A removable tank for 15 litres of pesticide, slung in a drone's landing frame. Datum: middle of the tank's floor; y points to the rear.

- It rests on two cross members with 30 mm foam at y = ±111, their tops at floor level, and must not slide on them.
- Foam-covered guards, 184 mm apart, hold its sides. A front hoop limits it to y = -212.
- Nothing, caps included, above 290 mm.
- It is lifted about 40 mm and drawn out to the rear, full if need be, by one hand.
- A hold-down cord with 30 mm foam crosses the roof at y = 0 and must be captive.
- Canister caps: filler neck 90 mm, pitch 6, at y = 95; outlet neck 42 mm, pitch 4, at y = -152; a second 42 mm neck as drain at the lowest point.
- A 24 mm strainer enters by the outlet.
- Sun, sloshing; 200 a year.

At 200 a year I choose rotomoulding: a simple two-part mould gives a seamless tank with a hollow handle. HDPE resists the chemicals.

The body is 184 × 420 × 215 mm with 3 mm walls and 25 mm corners. It holds about 15.3 litres up to the roof.

A sump 12 mm deep and 188 mm long drops between the cross members with 2 mm to spare at each end. It locates the tank and gathers the last liquid for strainer and drain. Sump and drain neck together reach 31 mm down, so with its cap on the tank still lifts out over the rear member.

The arched handle stands 48 mm high between the necks. Its opening, 94 × 32 mm, takes the cord with its foam or, once that is drawn out, a whole hand.

Necks and handle lie on the centre plane, so the mould's halves part sideways. The tank is moulded shut; then the top necks are milled open, to 80 and 32 mm, and the drain is drilled to 25 mm.

The model, in build123d:

```python
"""Tank."""

from build123d import *

TANK_W, TANK_L, TANK_H, TANK_R, TANK_WALL = 184, 420, 215, 25, 3
SUMP_W, SUMP_L, SUMP_DROP, SUMP_R, ROOT_R = 110, 188, 12, 6.5, 2
FILLER_Y = 95
FILLER_D = 90
FILLER_H = 39
FILLER_PITCH = 6
OUTLET_Y = -152
OUTLET_D = 42
OUTLET_H = 19
OUTLET_PITCH = 4
DRAIN_HOLE = 25  # in a second such neck under the sump
HANDLE_W, HANDLE_H, HANDLE_R = 32, 48, 6.5
HANDLE_Y, HANDLE_L, HANDLE_POST, HANDLE_BAR, HAND_R = -27, 130, 18, 16, 12
LABEL_W, LABEL_H, LABEL_T, LABEL_R = 130, 160, 1.5, 14
CAP_PLAY = 0.3
NECK_LIP = 5
UP = (Align.CENTER, Align.CENTER, Align.MIN)
DOWN = (Align.CENTER, Align.CENTER, Align.MAX)
NECKS = [(FILLER_Y, FILLER_D, FILLER_H, FILLER_PITCH), (OUTLET_Y, OUTLET_D, OUTLET_H, OUTLET_PITCH)]
DRAIN_MOUTH = Pos(0, 0, -SUMP_DROP - OUTLET_H) * Rot(180, 0, 0)


def neck_thread(neck, pitch, in_cap=False):
    """One and a half turns of coarse thread under a neck's mouth at z = 0. The cap's thread bears on its lower flank."""
    high = pitch / 3
    foot, crest = (neck / 2 + high + CAP_PLAY + 0.3, neck / 2 + CAP_PLAY) if in_cap else (neck / 2 - 0.3, neck / 2 + high)
    start, turn = (-2.2 * pitch, 270) if in_cap else (-2.3 * pitch, 90)
    with BuildPart() as ridge:
        with BuildLine() as helix:
            Helix(pitch, 1.5 * pitch, neck / 2, center=(0, 0, start))
        with BuildSketch(Plane.XZ), Locations((0, start)):
            Polygon((foot, -0.31 * pitch), (crest, -0.11 * pitch), (crest, 0.11 * pitch), (foot, 0.31 * pitch), align=None)
        sweep(path=helix.line, is_frenet=True)
    return ridge.part.rotate(Axis.Z, turn)


def tank_handle(wall=0):
    """A hollow arch on the tank's centre line; its feet reach into the tank."""
    with BuildPart() as handle:
        with BuildSketch(Plane.YZ), Locations((HANDLE_Y, TANK_H)):
            RectangleRounded(HANDLE_L - 2 * wall, 2 * (HANDLE_H - wall), HAND_R + HANDLE_BAR - wall)
            RectangleRounded(HANDLE_L - 2 * (HANDLE_POST - wall), 2 * (HANDLE_H - HANDLE_BAR + wall), HAND_R + wall, mode=Mode.SUBTRACT)
        extrude(amount=HANDLE_W / 2 - wall, both=True)
        fillet(handle.faces().filter_by(Plane.YZ).edges(), HANDLE_R - wall)
    return handle.part


def tank_body(wall=0):
    """The tank's outside, or with wall the room in it."""
    handle = tank_handle(wall)
    with BuildPart() as body:
        with Locations((0, 0, wall)):
            Box(TANK_W - 2 * wall, TANK_L - 2 * wall, TANK_H - 2 * wall, align=UP)
        fillet(body.edges(), TANK_R - wall)
        with Locations((0, 0, wall - SUMP_DROP)):  # the sump lies between the cross tubes and locates the tank
            Box(SUMP_W - 2 * wall, SUMP_L - 2 * wall, 2 * SUMP_DROP, align=UP)
        fillet(body.edges().filter_by_position(Axis.Z, -SUMP_DROP, wall - 1), SUMP_R - wall)
        floor = body.faces().filter_by(Plane.XY).sort_by(Axis.Z)[1]
        fillet(floor.inner_wires()[0].edges(), ROOT_R + wall)
        with Locations((0, 0, 2 * wall - SUMP_DROP)):  # drain neck
            Cylinder(OUTLET_D / 2 - wall, OUTLET_H + wall, align=DOWN)
        sump = body.faces().filter_by(Plane.XY).sort_by(Axis.Z)[1]
        fillet(sump.inner_wires()[0].edges(), ROOT_R + wall)
        with BuildSketch(Plane.XZ.offset(TANK_L / 2 - wall)), Locations((0, TANK_H / 2)):  # label panel
            RectangleRounded(LABEL_W - wall, LABEL_H - wall, LABEL_R)
        extrude(amount=LABEL_T, taper=60)
        add(handle)
        for y, d, h, _ in NECKS:
            with Locations((0, y, TANK_H - 2 * wall)):
                Cylinder(d / 2 - wall, h + wall, align=UP)
        roof = body.faces().filter_by(Plane.XY).filter_by_position(Axis.Z, TANK_H - wall - 0.01, TANK_H - wall + 0.01)[0]
        fillet(roof.inner_wires().edges(), ROOT_R + wall)
    return body.part


def tank_outside():
    body, threads = tank_body(), [Pos(0, y, TANK_H + h) * neck_thread(d, pitch) for y, d, h, pitch in NECKS]
    drain_thread = DRAIN_MOUTH * neck_thread(OUTLET_D, OUTLET_PITCH)
    with BuildPart() as outside:
        add([body, *threads, drain_thread])
    return outside.part


outside, room = tank_outside(), tank_body(TANK_WALL)
with BuildPart() as tank:
    add(outside)
    add(room, mode=Mode.SUBTRACT)
    for y, d, h, _ in NECKS:
        with Locations((0, y, TANK_H + h)):
            Cylinder(d / 2 - NECK_LIP, 2 * TANK_WALL + 1, mode=Mode.SUBTRACT)
    with Locations(DRAIN_MOUTH):
        Cylinder(DRAIN_HOLE / 2, 2 * TANK_WALL + 1, mode=Mode.SUBTRACT)

result = tank.part
```
